The remote control of a toy drone runs on three AAA cells, and this door closes their bay from below. The owner opens it with a small screwdriver.

Measure from the centre of the bay, with z 0 at the remote's underside and z rising into it. The shell has a recess of 64.3 × 38.9 mm with 2 mm corners, 2.1 mm deep. Inside that is the bay's opening, about 50 × 35.5 mm. The cells lie along x, with their undersides at about z 2.3. At (±28.8, 0) the shell has pilot holes for 1.4 × 4 mm thread-forming screws with heads 2.7 mm across and 1.16 mm high.

The remote lies on tables and is held in both hands, so nothing may stand out below. The door carries the cells' weight and a squeeze from the fingers.

A flat ABS moulding does this job. At 64 × 38.6 mm it leaves 0.15 mm a side in the recess, and at 2.1 mm thick it fills the depth and lies flush.

Over the cells I thin it to 1.3 mm with a shallow pocket of about 47 × 34 mm. This moves the inner face from 0.2 to 1.0 mm below the cells, so a slightly fat cell doesn't lift the door. The full thickness remains around the edge, where the door rests on the shell, and at both ends, where the screws pull.

The screw heads sink into counterbores 1.2 mm deep, just more than their height. That leaves 0.9 mm of plastic under each head. The screws pass through 1.65 mm holes, which allow for small errors between door and shell.

The pocket opens inward and the counterbores outward, so a plain two-part mould forms it all.

The model, in FreeCAD:

```python
"""Cell door."""

import math
import FreeCAD as App
import Part
from FreeCAD import Vector

DRAFT = 1
BOARD_SCREW = (1.4, 4, 2.7, 1.16, 1.1)
BAY = (49.8, 35.2, 12.7)
DOOR, DOOR_SCREWS = (64, 38.6, 2.1), [(28.8, 0), (-28.8, 0)]


def oblong(width, length, radius, z0, z1):
    """A centred block from z0 up to z1, with rounded upright edges."""
    block = Part.makeBox(width, length, z1 - z0, Vector(-width / 2, -length / 2, z0))
    uprights = [e for e in block.Edges if abs(e.Vertexes[0].Z - e.Vertexes[1].Z) > 0.1]
    return block.makeFillet(radius, uprights)


def post(at, d, z0, z1, draft=DRAFT):
    """A round post or hole, d across at z0, narrowing up to z1."""
    base, height = Vector(at[0], at[1], z0), z1 - z0
    if draft:
        return Part.makeCone(d / 2, d / 2 - height * math.tan(math.radians(draft)), height, base)
    return Part.makeCylinder(d / 2, height, base)


def screw_seats(shape, places, screw, seat, outside, inside):
    """Cuts a counterbore from outside to the head's seat, and the clearance hole on to inside."""
    lean = 2 * abs(outside - seat) * math.tan(math.radians(DRAFT))
    for at in places:
        shape = shape.cut(post(at, screw[2] + 0.4 + lean, outside, seat))
        shape = shape.cut(post(at, screw[0] + 0.25, seat, inside, 0))
    return shape


door = oblong(*DOOR[:2], 2, 0, DOOR[2])
door = door.cut(oblong(BAY[0] - 3, BAY[1] - 1, 1, 1.3, DOOR[2]))
door = screw_seats(door, DOOR_SCREWS, BOARD_SCREW, DOOR[2] - 0.9, 0, DOOR[2])

result = door
Part.show(result)
```
